- Lower half of a clamp that fixes a camera saddle on the two cross tubes of a gimbal cage.
- Datum: midway between the tubes, in the plane of their axes; x along the tubes.
- Tubes: carbon, 15 mm outside and 13 mm inside, with axes at y = ±15.
- The saddle lies above, with its own half bores and two M3 threads at x = ±6, y = 0. Its underside is 0.2 mm above the datum plane.
- Loosened, saddle and cap must slide along the tubes to balance the camera.
- Camera and lens 2.1 kg, 2 g on landing. The ground is 56 mm below the datum, and clearance there is precious.
- 20 a year.

Ground clearance matters, so the cap is shallow: 3 mm of metal under each tube, 10.5 mm below the datum in all. It spans both tubes in one piece, 51 mm across, and is milled from 6061-T6 with the profile cut on end.

Two half bores of 15 mm fit the tubes. The cap stops 0.2 mm short of their axes, so a 0.4 mm gap stays between it and the saddle, and the screws press on the tubes. Both screws pass through the 15 mm wide web between the bores, so they load the two tubes alike. Two screws are all that a crew must loosen to slide the camera sideways.

The cap is 24 mm long, which leaves 4.3 mm of metal outside each 3.4 mm hole and spreads the squeeze on the thin carbon wall. The lower outer corners are rounded to 9.5 mm and roughly follow the tubes.

The part in CadQuery (millimetres):

```python
"""Camera plate cap, drawn upside down: the origin is the brief's datum, but z points down, away from the saddle."""

import cadquery as cq

CLAMP_GAP = 0.2  # each half stops short of the axis, so that the screws squeeze the tube
M3_CLEAR = 3.4
CAGE_TUBE = 15
CAGE_Y = 15
SADDLE_WALL = 3
SLED_CAP_W = 24
SLED_SCREW = 6
SADDLE_REACH = CAGE_TUBE / 2 + SADDLE_WALL

tubes = (
    cq.Workplane("YZ")
    .pushPoints([(-CAGE_Y, 0), (CAGE_Y, 0)])
    .circle(CAGE_TUBE / 2)
    .extrude(SLED_CAP_W, both=True)
)

cap = (
    cq.Workplane("XY", origin=(0, 0, CLAMP_GAP))
    .box(SLED_CAP_W, 2 * (CAGE_Y + SADDLE_REACH), SADDLE_REACH - CLAMP_GAP, centered=(True, True, False))
    .edges("|X and >Z")
    .fillet(9.5)
    .cut(tubes)
    .faces(">Z")
    .workplane(origin=(0, 0, 0))
    .pushPoints([(-SLED_SCREW, 0), (SLED_SCREW, 0)])
    .hole(M3_CLEAR)
)

result = cap
```
